Design a gear for a toy robot's wheel drive, 80,000 a year. It must turn a like-sized gear at 1:1 on a shaft 24 mm away, and in one of its two places it is driven 3:1 by an 8-tooth pinion of module 1, 16 mm away. Its shaft is a cross axle, 4.75 mm over 1.86 mm ribs, with 8 mm of length for the gear. From the middle of that length, the mating gear, in nylon with teeth 1.42 mm thick, has full teeth only from 1.9 to 0.2 mm inboard. A bush 16 mm from the axis has a flat facing the gear at 13.5 mm, between flanges 5.4 mm apart that the teeth must pass. Stall torque is 150 mN m, and speed 123 rpm, dry.

Module 1 and the two centre distances fix 24 teeth on a 12 mm pitch radius. The tips stand at 12.8 mm, 0.7 mm short of the bush's flat, and a 4 mm face passes between its flanges with 0.7 mm on each side.

At stall a tooth carries 150 / 12 = 12.5 N over about 1.7 mm of shared width. That is 12.5 / (1.7 × 0.34) = 22 MPa at its root, well within acetal, which also runs dry against the nylon gear. Teeth 1.42 mm thick leave 0.3 mm of backlash for the play in the shafts.

The web is 1.6 mm thick, and the hub is 7.8 mm long so that the gear stands square on its axle. The cross hole grips over 2 mm in the middle. The mould parts in the gear's middle plane and fills it through the hub. Four bosses have 4.95 mm holes.

The model, in FreeCAD:

```python
"""Spur gear."""

import math
import FreeCAD as App
import Part
from FreeCAD import Vector

PITCH = 8
PLAY = 0.1
UNIT = PITCH - 2 * PLAY
HOLE_D = 4.95
AXLE_D = 4.75
AXLE_RIB = 1.86
CROSS_D, CROSS_RIB, CROSS_LAND, CROSS_EASE, CROSS_FLARE = AXLE_D - 0.02, AXLE_RIB - 0.02, 2.0, (0.3, 0.03), 0.09
DRAFT = 0.6
SLOPE = math.tan(math.radians(DRAFT))
WAIST_D = 6.2
GEAR_24 = (24, 12.8, 10.75, 1.42)
GEAR_FACE, GEAR_WEB, GEAR_RECESS, GEAR_BOSS_D = 4.0, 1.6, 9.8, 6.6


def polar(r, angle):
    return Vector(r * math.cos(angle), r * math.sin(angle), 0)


def cross(d, rib, z):
    """The outline of a cross at height z."""
    r, h = d / 2, rib / 2
    reach = math.sqrt(r**2 - h**2)
    arm = [(h, -h), (reach, -h), (r, 0), (reach, h), (h, h)]
    edges = []
    for c, s in ((1, 0), (0, 1), (-1, 0), (0, -1)):
        p = [Vector(c * x - s * y, s * x + c * y, z) for x, y in arm]
        edges.append(Part.LineSegment(p[0], p[1]).toShape())
        edges.append(Part.Arc(p[1], p[2], p[3]).toShape())
        edges.append(Part.LineSegment(p[3], p[4]).toShape())
    return Part.Wire(edges)


def flared_cross(*levels):
    """A cross along z through (z, how much wider than its land it is there)."""
    return Part.makeLoft([cross(CROSS_D + more, CROSS_RIB + more, z) for z, more in levels], True, True)


def cross_mouth(z, way):
    """The lead-in of a cross hole that opens toward way at z."""
    r = CROSS_D / 2
    return Part.makeCone(r - 0.5, r - 1.1, 0.6, Vector(0, 0, z), Vector(0, 0, -way))


def cross_hole(length):
    """A cross hole along z: it grips in its middle and widens toward both faces."""
    end = length / 2
    half = [(CROSS_LAND / 2, 0), (CROSS_LAND / 2 + CROSS_EASE[0], CROSS_EASE[1]), (end, CROSS_FLARE)]
    hole = flared_cross(*[(-z, more) for z, more in half[::-1]], *half)
    return [hole] + [cross_mouth(way * end, way) for way in (1, -1)]


def teeth(count, tip, root, thick, module=1.0):
    """The outline of an involute gear, 20 degrees, with a tooth on +x."""
    pitch, pressure = module * count / 2, math.radians(20)
    base = pitch * math.cos(pressure)
    foot = max(base, root)

    def half(r):
        roll = math.acos(min(base / r, 1))
        return thick / (2 * pitch) + math.tan(pressure) - pressure - math.tan(roll) + roll

    def line(a, b):
        return Part.LineSegment(a, b).toShape()

    step, radii, edges = 2 * math.pi / count, (foot, (foot + tip) / 2, tip), []
    for middle in (k * step for k in range(count)):
        low = [polar(r, middle - half(r)) for r in radii]
        high = [polar(r, middle + half(r)) for r in radii]
        if foot > root:
            edges.append(line(polar(root, middle - half(foot)), low[0]))
        edges.append(Part.Arc(low[0], low[1], low[2]).toShape())
        edges.append(line(low[2], high[2]))
        edges.append(Part.Arc(high[2], high[1], high[0]).toShape())
        if foot > root:
            edges.append(line(high[0], polar(root, middle + half(foot))))
        edges.append(line(polar(root, middle + half(foot)), polar(root, middle + step - half(foot))))
    return Part.Face(Part.Wire(edges))


def hub(d, height=UNIT):
    r, end = d / 2, height / 2
    upper, lower = [Part.makeCone(r, r - end * SLOPE, end, Vector(0, 0, 0), Vector(0, 0, way)) for way in (1, -1)]
    return upper.fuse(lower)


gear = teeth(*GEAR_24).translated(Vector(0, 0, -GEAR_FACE / 2)).extrude(Vector(0, 0, GEAR_FACE))
for way in (1, -1):
    gear = gear.cut(Part.makeCylinder(GEAR_RECESS, GEAR_FACE, Vector(0, 0, way * GEAR_WEB / 2), Vector(0, 0, way)))

spots = [(x, y) for x in (-PITCH / 2, PITCH / 2) for y in (-PITCH / 2, PITCH / 2)]
boss_height = UNIT - 2
bosses = [Part.makeCylinder(GEAR_BOSS_D / 2, boss_height, Vector(x, y, -boss_height / 2)) for x, y in spots]
gear = gear.multiFuse([hub(WAIST_D)] + bosses).removeSplitter()

holes = [Part.makeCylinder(HOLE_D / 2, UNIT, Vector(x, y, -UNIT / 2)) for x, y in spots]
for hole in holes + cross_hole(UNIT):
    gear = gear.cut(hole)

result = gear
Part.show(result)
```
